- Job: take 250 W from a processor's lid and pass it to five heat pipes.
- Datum: centre of the contact face, z up, x along the processor's long side.
- Below: LGA4677 package, 77.5 × 56.5 mm; stay within it. Heat enters through paste over 56 × 42 mm.
- The processor's carrier fills the space beyond y = ±27 for x within ±28.
- Above: pipes of 6 mm along x, centred at z = 5 and y = 0, ±6.8 and ±13.6. They are soldered in and need 0.05 mm all round for solder.
- A cover closes over the pipes; its flat underside is soldered on at z = 4.5.
- Clamped by springs; indoor air, years of heating and cooling.
- 20,000 a year.

Heat has to cross this part with as little loss as possible, so it is copper. Under the pipes 1.95 mm of metal remains. Straight through that, over the paste's area, 250 W loses 250 × 0.00195 / (390 × 0.00235) = 0.5 K.

The plate is 70 × 56 mm and milled from bar. The five grooves have a radius of 3.05 mm, which leaves the solder its 0.05 mm. They are 2.55 mm deep and run out at both ends, so a ball mill passes straight through. Between them stand lands 0.8 mm wide, which solder to the cover.

Each long edge is cut back 1.5 mm over 56 mm, which clears the carrier by 0.5 mm. Round reliefs of 4.5 mm at the ends of these notches let an ordinary cutter clear the corners. The outer corners have a radius of 1.5 mm.

Nickel plating keeps the copper from tarnishing and takes solder.

CAD program (FreeCAD, mm):

```python
"""Base plate."""

import FreeCAD as App
import Part
from FreeCAD import Vector

plate_l, plate_w, plate_t, plate_r = 70, 56, 4.5, 1.5
recess_x, recess_deep, relief_d = 28, 1.5, 4.5  # room for the processor's carrier
pipe_z = 5
seat_d = 6.1
middle_pipe, wide_pipe, narrow_pipe = (0, 35, 35, 0, 35), (6.8, 32, 48.5, 8, 34.5), (13.6, 51.5, 25, 13, 35.5)
pipes = (middle_pipe, wide_pipe, narrow_pipe)
grooves = sorted({s * p[0] for p in pipes for s in (1, -1)})

plate = Part.makeBox(plate_l, plate_w, plate_t, Vector(-plate_l / 2, -plate_w / 2, 0))
upright = [e for e in plate.Edges if e.BoundBox.ZLength > plate_t / 2]
plate = plate.makeFillet(plate_r, upright)

recesses = [
    Part.makeBox(2 * recess_x, 2 * recess_deep, plate_t, Vector(-recess_x, y - recess_deep, 0))
    for y in (-plate_w / 2, plate_w / 2)
]
reliefs = [
    Part.makeCylinder(relief_d / 2, plate_t, Vector(x, y, 0))
    for x in (-recess_x, recess_x)
    for y in (-(plate_w - recess_deep) / 2, (plate_w - recess_deep) / 2)
]
plate = plate.cut(recesses[0].multiFuse(recesses[1:] + reliefs))

seats = [
    Part.makeCylinder(seat_d / 2, plate_l, Vector(-plate_l / 2, y, pipe_z), Vector(1, 0, 0))
    for y in grooves
]

result = plate.cut(Part.makeCompound(seats)).removeSplitter()
Part.show(result)
```
